Close the roof of a robot's housing and carry its services, 200 times a year.

The roof has a 250 mm opening and nine M6 threads on radius 137. A foam gasket lies between, squeezed to 1 mm by spacers 14 mm across at the screws. On top comes a round connector plate, 176 mm across, held by six M4 screws on radius 77. Its sockets and nuts hang down inside a 120 mm circle and are drawn up through your part for unplugging.

These fittings also need places, reachable from above with their nuts underneath: three M8 lifting eyes at 120°, a relief valve M25 (flange 34 mm), an air fitting M16, a battery holder M22, a fuse holder M12 and an M6 earth stud.

The eyes lift the whole robot, 80 kg. Pressure inside may reach 0.2 bar. The hall is dusty and wiped down.

A flat disc with holes is a laser job: 5052 sheet, 5 mm thick, 296 mm across, painted except at the earth stud's seats.

Lifting sets the thickness. If two eyes take all 80 kg, each pulls 392 N, 27 mm inside the screw circle. That is 10.6 N m; over a strip 50 mm wide it gives about 51 MPa, well under the sheet's yield. Pressure adds 0.02 × π × 125² = 980 N, or 109 N for each of nine screws. The sheet also holds seven turns of M4 thread for the connector plate.

A 130 mm window lets the sockets through and leaves the plate a wide seat for its gasket.

The fittings stand between the plate's edge, at radius 88, and the roof's opening, at radius 125. The relief valve is the widest: at radius 106 its flange runs from 89 to 123 and so clears both. The other fittings sit at 104 and the eyes at 110.

The model, in CadQuery:

```python
"""Lid."""

import math
import cadquery as cq

PORT_D = 16
LID_SCREW_R = 137
LID_SCREWS = 9
CLEARANCE = {3: 3.4, 4: 4.5, 5: 5.5, 6: 6.6, 8: 9}
LID_D, LID_T, LID_WINDOW_D, LID_FITTINGS_R, EYE_R = 296, 5, 130, 104, 110
PLATE_SCREW_R = 77
PLATE_SCREWS = 6
EYE_ANGLE, AIR_ANGLE, HOLDER_ANGLE, FUSE_ANGLE, EARTH_ANGLE = -50, 160, 130, 100, 10
HOLDER_THREAD = 22
FUSE_THREAD = 12
PANEL_PLAY = 0.5
RELIEF_AT = (106, 270)
RELIEF_THREAD = 25


def polar(radius, degrees):
    return radius * math.cos(math.radians(degrees)), radius * math.sin(math.radians(degrees))


def circle_of(radius, count, start=0):
    return [polar(radius, start + 360 * k / count) for k in range(count)]


def in_each_leg(radius, angle):
    return circle_of(radius, 3, angle)


LID_HOLES = circle_of(LID_SCREW_R, LID_SCREWS)
PLATE_HOLES = circle_of(PLATE_SCREW_R, PLATE_SCREWS)
EYES = in_each_leg(EYE_R, EYE_ANGLE)
AIR_INLET, HOLDER, FUSE, EARTH_STUD = (polar(LID_FITTINGS_R, angle) for angle in (AIR_ANGLE, HOLDER_ANGLE, FUSE_ANGLE, EARTH_ANGLE))
RELIEF = polar(*RELIEF_AT)
LID_SHEET = LID_D, [(CLEARANCE[6], [*LID_HOLES, EARTH_STUD]), (CLEARANCE[8], EYES), (PORT_D + PANEL_PLAY, [AIR_INLET]), (HOLDER_THREAD + PANEL_PLAY, [HOLDER]),
                    (FUSE_THREAD + PANEL_PLAY, [FUSE]), (RELIEF_THREAD + PANEL_PLAY, [RELIEF]), (LID_WINDOW_D, [(0, 0)])]


def disc_with_holes(d, holes):
    disc = cq.Workplane("XY").circle(d / 2)
    for size, places in holes:
        disc = disc.pushPoints(places).circle(size / 2)
    return disc


lid = (
    disc_with_holes(*LID_SHEET)
    .extrude(LID_T)
    .faces(">Z")
    .workplane(origin=(0, 0, 0))
    .pushPoints(PLATE_HOLES)
    .hole(4)  # tapped M4
)

result = lid
```
